Two polished tubes of a camera boom meet at a right angle, in full view of visitors. This part joins them and hides the cable's turn from one into the other.

Datum: the point where their axes cross. Both tubes are 6 mm outside (up to 6.1) and 4 mm inside. The post ends 4 mm short of the datum. One of its walls has a 2.1 mm locating hole, 7.5 mm from the datum, on the side away from the camera. The cross rod passes through the datum and ends 5 mm beyond it. It has a 2.1 mm locating hole at the datum, on the side away from the post, and a slot opposite for the cable.

The cable is 1.6 mm thick and must not meet a closed wall. A silicone sleeve, 4.2 mm outside and 3 mm inside, guards it in the post's end and stands 1 mm out of the tube. The camera end weighs 60 g, 141 mm along the rod, which slopes at 45°, so 0.06 N m. The joint must come apart for service. Make one.

The locating holes allow a joint that is both keyed and removable: a dog-point M3 screw in each tube fixes its place and its angle. The body is turned from 6061 bar, 12 mm in diameter and 20 long, tapering to 10 mm where it runs into the post.

The post's socket is 6.13 wide and 9.5 deep. The rod's hole, also 6.13, crosses 13.5 mm from the lower end and leaves 2.9 mm of metal on each side. These seats accept tube at its upper limit.

A 4 mm bore joins socket and cross hole, so the cable turns the corner inside. The rod's screw enters along the axis from the top, through 3.4 mm of thread. The post's screw enters from the side, 6 mm up.

A groove 0.5 wide and 0.4 deep sets the top off as a cap. It is there for looks.

The model, in CadQuery:

```python
"""Knuckle.

The origin lies on the post's axis, at the end where the post enters; the datum is at z = 13.5. z points away from the post, x along the rod toward the camera.
"""

import cadquery as cq

EDGE_BREAK = 0.3  # lead-in of the post's socket
TUBE_SEAT = 6.13
BOOM_CHAMFER = 0.5
KNUCKLE_D, KNUCKLE_L, KNUCKLE_CROSS, KNUCKLE_SOCKET, KNUCKLE_GRUB, WIRE_BORE = 12, 20, 13.5, 9.5, 6, 4
KNUCKLE_END_D, KNUCKLE_TAPER, KNUCKLE_SEAM, SEAM_W, SEAM_DEEP = 10, 9, 17.3, 0.5, 0.4

knuckle = (
    cq.Workplane("XZ")
    .polyline([
        (0, 0),
        (KNUCKLE_END_D / 2, 0),
        (KNUCKLE_D / 2, KNUCKLE_TAPER),
        (KNUCKLE_D / 2, KNUCKLE_L),
        (0, KNUCKLE_L),
    ])
    .close()
    .revolve(360, (0, 0), (0, 1))
    .faces(">Z").edges().chamfer(BOOM_CHAMFER)
)

# sets off the cap
seam = (
    cq.Workplane("XY", origin=(0, 0, KNUCKLE_SEAM))
    .circle(KNUCKLE_D / 2)
    .circle(KNUCKLE_D / 2 - SEAM_DEEP)
    .extrude(SEAM_W)
)

knuckle = (
    knuckle.cut(seam)
    .faces(">Z").workplane().hole(3)  # M3 for the cross rod's grub screw
    .faces("<Z").workplane().hole(WIRE_BORE, KNUCKLE_CROSS)
    .faces("<Z").workplane().cskHole(TUBE_SEAT, TUBE_SEAT + 2 * EDGE_BREAK, 90, KNUCKLE_SOCKET)
)

cross = cq.Workplane("YZ", origin=(0, 0, KNUCKLE_CROSS)).circle(TUBE_SEAT / 2).extrude(KNUCKLE_D, both=True)
grub = cq.Workplane("YZ", origin=(0, 0, KNUCKLE_GRUB)).circle(3 / 2).extrude(-KNUCKLE_D)  # M3 for the post's grub screw

result = knuckle.cut(cross).cut(grub)
```
